Design the short link between a sliding nut and a prosthetic finger. The nut pulls it to close the finger. If something knocks the finger toward the palm, the link must let it fold freely by at least 3 mm of travel while the nut stands still.

Datum is the nut's cross pin, with the link under pull. That pin tapers from 2.14 to 2.01 mm. It crosses a slot in the nut 3 mm wide, whose floor is 6.3 mm below the pin's axis. The finger's pin is 2.47 mm across and sits 9 mm above the datum, in a channel 8.3 mm wide. At both ends of travel the line between the pins passes 6.1 mm from the knuckle axis, round which there is a fixed boss of 3.2 mm radius.

The link rocks up to 16 degrees. It carries 630 N at rest, in pull. Expect dust and little grease. Four per hand, 1,600 a year.

Free folding needs lost motion, so the nut's pin runs in a slot 2.2 mm wide with 3.5 mm of travel. Under pull the pin rests at the slot's lower end, and a knock lets the link slide down past it.

The body is a blade 2.8 mm thick, 0.2 mm under the nut's slot, with 2.7 mm end radii. That radius is nearly all the room there is: the boss leaves 6.1 - 3.2 = 2.9 mm. It also keeps the link 0.1 mm off the slot's floor when fully folded.

Beside the slot are two strips of 1.6 x 2.8 mm. 630 N on 9 mm² is 70 MPa.

At the finger's pin the link widens to a round head, 6.4 mm long, which spreads the load along the pin and keeps the link square. Its bore is 2.53 mm.

Blade and cross head in one piece suit investment casting. Phosphor bronze wears well on steel pins. The bore is reamed and the slot broached to size.

The model, in build123d:

```python
"""Clevis link."""

import math
from collections import namedtuple
from build123d import *

LINK_LENGTH, LINK_R, LINK_HEAD, LINK_GIVE = 9, 2.7, 6.4, 3.5  # the slot lets a knock fold the finger
THUMB_CLEVIS = 5.4
DRIVE_PIN_D = 2.5
RUN = 0.03
NUT_SLOT = 3
TAPER_BIG = 2.14


def aim(origin, way):
    return Plane(origin, z_dir=way).location


def outline(corners):
    """A face round (u, v, radius) circles, taken anticlockwise; radius 0 is a sharp corner, a negative one a hollow."""
    rings = [(Vector(c[0], c[1]), c[2] if len(c) > 2 else 0) for c in corners]
    lines = []
    for (a, ra), (b, rb) in zip(rings, rings[1:] + rings[:1]):
        out = (b - a).normalized().rotate(Axis.Z, -math.degrees(math.acos((ra - rb) / (b - a).length)))
        lines.append((a + out * ra, b + out * rb))
    edges = []
    for (a, b), (c, _) in zip(lines, lines[1:] + lines[:1]):
        edges.append(Edge.make_line(a, b))
        if (c - b).length > 1e-6:
            edges.append(Edge.make_tangent_arc(b, b - a, c))
    return Face(Wire(edges))


def along_y(corners, y0, y1):
    """A prism of an (x, z) outline."""
    return Solid.extrude(Plane.XZ.offset(-y0) * outline(corners), (0, y1 - y0, 0))


def turned(profile):
    """A solid of (radius, z) corners about Z."""
    return Solid.revolve(Plane.XZ * outline(profile), 360, Axis.Z)


class Hole(namedtuple("Hole", "at along d depth kind drilled sink pitch", defaults=("drill", 0, 0, 0))):
    """A hole from its mouth. kind: drill, ream or tap; drilled: depth of a blind hole's drill; sink: diameter of its chamfer."""

    @property
    def lead(self):
        return self.pitch or {1.6: 0.35, 2: 0.4, 3: 0.5, 4: 0.7}[self.d]

    @property
    def drill(self):
        return round(20 * ({"drill": self.d, "ream": self.d - (0.1 if self.d < 4 else 0.2)}.get(self.kind) or self.d - self.lead)) / 20

    def room(self):
        r, core = self.d / 2, self.drill / 2
        mouth = [(self.sink / 2, -1), (self.sink / 2, 0), (r, self.sink / 2 - r)] if self.sink else [(r, 0)]
        end = [(core, self.depth), (core, self.drilled), (0, self.drilled + 0.39 * core)] if self.drilled else [(0, self.depth)]
        return aim(self.at, self.along) * turned([(0, mouth[0][1]), *dict.fromkeys([*mouth, (r, self.depth), *end])])

    def thread(self):
        return {"male": False, "d": self.d, "pitch": self.lead, "from": self.at, "to": tuple(Vector(self.at) + Vector(self.along) * self.depth)}


Y = (0, 1, 0)
NEG_Y = (0, -1, 0)


def cross_hole(point, d, half, sink=0):
    """A reamed hole across a finger."""
    return Hole((point[0], half, point[1]), NEG_Y, d, 2 * half, "ream", sink=sink)


LINK_HOLE = cross_hole((0, LINK_LENGTH), DRIVE_PIN_D + RUN, 4)
LINK_SLOT = [(0, z, TAPER_BIG / 2 + RUN) for z in (0, LINK_GIVE)]


def clevis_link_casting(slotted=True):
    length = LINK_LENGTH if slotted else THUMB_CLEVIS
    with BuildPart() as link:
        half = NUT_SLOT / 2 - 0.1
        add(along_y([(0, 0, LINK_R), (0, length, LINK_R)], -half, half))
        with BuildSketch(Plane((0, 0, length), z_dir=Y)):  # cheeks of the head
            Circle(LINK_R - 0.2)
        extrude(amount=LINK_HEAD / 2, both=True)
        if slotted:
            add(along_y([(x, z, r - 0.2) for x, z, r in LINK_SLOT], -4, 4), mode=Mode.SUBTRACT)
    return link.part


with BuildPart() as link:
    add(clevis_link_casting())
    add([LINK_HOLE.room(), along_y(LINK_SLOT, -4, 4)], mode=Mode.SUBTRACT)

result = link.part
```
